- Covers a window in the side arm of a welding robot's wrist. Two gear shafts turn behind it at up to about 1,500 rpm.
- Measured from the window's rear edge, on the centre line:
  - window 81 mm long and 68 mm high, corner radius 10
  - M4 threads, 7.5 mm deep, at -17 and 89 mm, 31 mm above and below
  - flat face 41 mm above and below, from -49 to 150 mm
- The shafts run 13 mm below the face.
- The wrist enters narrow gaps in steel frames, so anything that stands out will be scraped.
- Spatter and grit. The shafts' bearings have their own seals.
- Yearly need: 800.

The plate keeps fingers off the shafts and spatter out of the window. With 13 mm of air behind it and no pressure, it can be flat and thin: 2 mm aluminium 5052, laser-cut and powder-coated.

It is 122 x 78 mm. In height that gives 5 mm of overlap over the window, and it ends 2 mm inside the flat face, so its edge doesn't overhang the casting's bevel. In length it runs from -25 to 97 mm, to take in the screws, which need solid metal beyond the window's ends. The corner radius is 6 mm.

Four 4.5 mm holes take M4 screws with button heads, which stand out less than cap heads in a gap. The bearings are sealed, so the joint needs no gasket.

The part in CadQuery (millimetres):

```python
"""Side plate. x runs forward, and the window's rear edge is at x = 749; y = 0 is the window's centre line, and z = 0 lies on the casting's flat face."""

import cadquery as cq


def grid(us, vs):
    return [(u, v) for u in us for v in vs]


CLEAR = {3: 3.4, 4: 4.5, 5: 5.5, 6: 6.6, 8: 9, 10: 11, 12: 13.5, 16: 18}
SIDE_PLATE_SCREWS = grid((732, 838), (-31, 31))
LID_THICK = 2


def box(u0, u1, v0, v1, r, thick):
    return (
        cq.Workplane("XY")
        .box(u1 - u0, v1 - v0, thick, centered=False)
        .translate((u0, v0, 0))
        .edges("|Z")
        .fillet(r)
    )


def plate(shape, *holes):
    """A flat piece with holes (diameter, spots)."""
    for d, spots in holes:
        shape = shape.cut(cq.Workplane("XY").pushPoints(spots).circle(d / 2).extrude(LID_THICK))
    return shape


result = plate(box(724, 846, -39, 39, 6, LID_THICK), (CLEAR[4], SIDE_PLATE_SCREWS))
```
